This is the moving valve of an air regulator. It closes upwards on a fixed seat and is pushed down 2.5 mm to open. Depths are below the seat.

- Seat lip: 11 mm inside, 12.6 mm outside. An NBR ring, 14 mm outside, 7.9 mm bore and 1.5 mm thick, is vulcanised on and sinks 0.2 mm onto the lip.
- Guide: a bore from 10.0 mm, where it is 11.24 mm wide, to a floor at 17.6 mm, where it is 11.1 mm. An 8.5 × 1.5 mm O-ring seals the sliding fit.
- Above the guide, air passes around the valve in a 16.6 mm bore.
- Return spring: 6.6 mm outside, standing on the floor, 12.6 mm long when shut.
- Stem: 4 mm, with a 3.03 × 4 mm pin to press in from above.
- A supply change of 0.3 MPa may shift the outlet by 0.02 MPa at most; the diaphragm has 804 mm².
- Supply to 1.0 MPa, wet air, −5 to 60 °C.
- 100,000 a year.

A plain disc would have supply pressure on the whole 95 mm² of the seat's bore, and a 0.3 MPa change would shift the outlet by 0.3 × 95 / 804 = 0.035 MPa. So the valve is balanced. Its skirt seals in a guide about as wide as the seat's bore, and a 1 mm hole brings outlet pressure beneath it. Only the lip's π/4 × (12.6² − 11²) = 30 mm² can stay unbalanced, which gives 0.011 MPa.

It is turned from 6061 aluminium bar, since all but that hole is round about one axis.

The skirt is 10.9 mm across, with 0.1 to 0.17 mm of play a side. Its groove has an 8.7 mm root, which squeezes the O-ring by 16 to 18%. A 7 mm pocket, 9.5 mm deep, holds the spring inside the skirt and saves height; 0.85 mm of wall remains under the groove.

The 14 mm head backs the whole rubber ring, and a 7.9 mm boss fills its bore. The stem's shoulder rests on this boss, so metal takes the push and not rubber.

CAD program (OpenSCAD, mm):

```openscad
// Poppet. Balanced: a small hole brings outlet pressure under its skirt
// z = 0 is the head's upper face, under the rubber: 1.3 mm below the seat when shut

$fn = 96;

STEM_PIN = [3, 4];
SEAL_T = 1.5;
POPPET_D = 14;
POPPET_HEAD_T = 1.7;
POPPET_BOSS_D = 7.9;
SKIRT_D = 10.9;
SKIRT_L = 11.5;
POCKET = [7, 9.5];
POPPET_GROOVE = [8.7, 2, 3.5];  // groove: root, width, from the skirt's end
BALANCE_R = 2.75;
POPPET_L = POPPET_HEAD_T + SKIRT_L;
eps = 0.01;

module poppet() {
    r = SKIRT_D / 2;
    root = POPPET_GROOVE[0];
    width = POPPET_GROOVE[1];
    rise = POPPET_GROOVE[2];
    end = -POPPET_L;

    difference() {
        rotate_extrude()
            polygon([
                [STEM_PIN[0] / 2, SEAL_T],
                [POPPET_BOSS_D / 2, SEAL_T],
                [POPPET_BOSS_D / 2, 0],
                [POPPET_D / 2, 0],
                [POPPET_D / 2, -POPPET_HEAD_T],
                [r, -POPPET_HEAD_T],
                [r, end + rise + width / 2],
                [root / 2, end + rise + width / 2],
                [root / 2, end + rise - width / 2],
                [r, end + rise - width / 2],
                [r, end + 0.8],
                [r - 0.4, end],
                [POCKET[0] / 2, end],
                [POCKET[0] / 2, end + POCKET[1]],
                [STEM_PIN[0] / 2, end + POCKET[1]]
            ]);

        translate([BALANCE_R, 0, end + POCKET[1] - eps])
            cylinder(r = 0.5, h = POPPET_L - POCKET[1] + SEAL_T + 2 * eps);
    }
}

poppet();
```
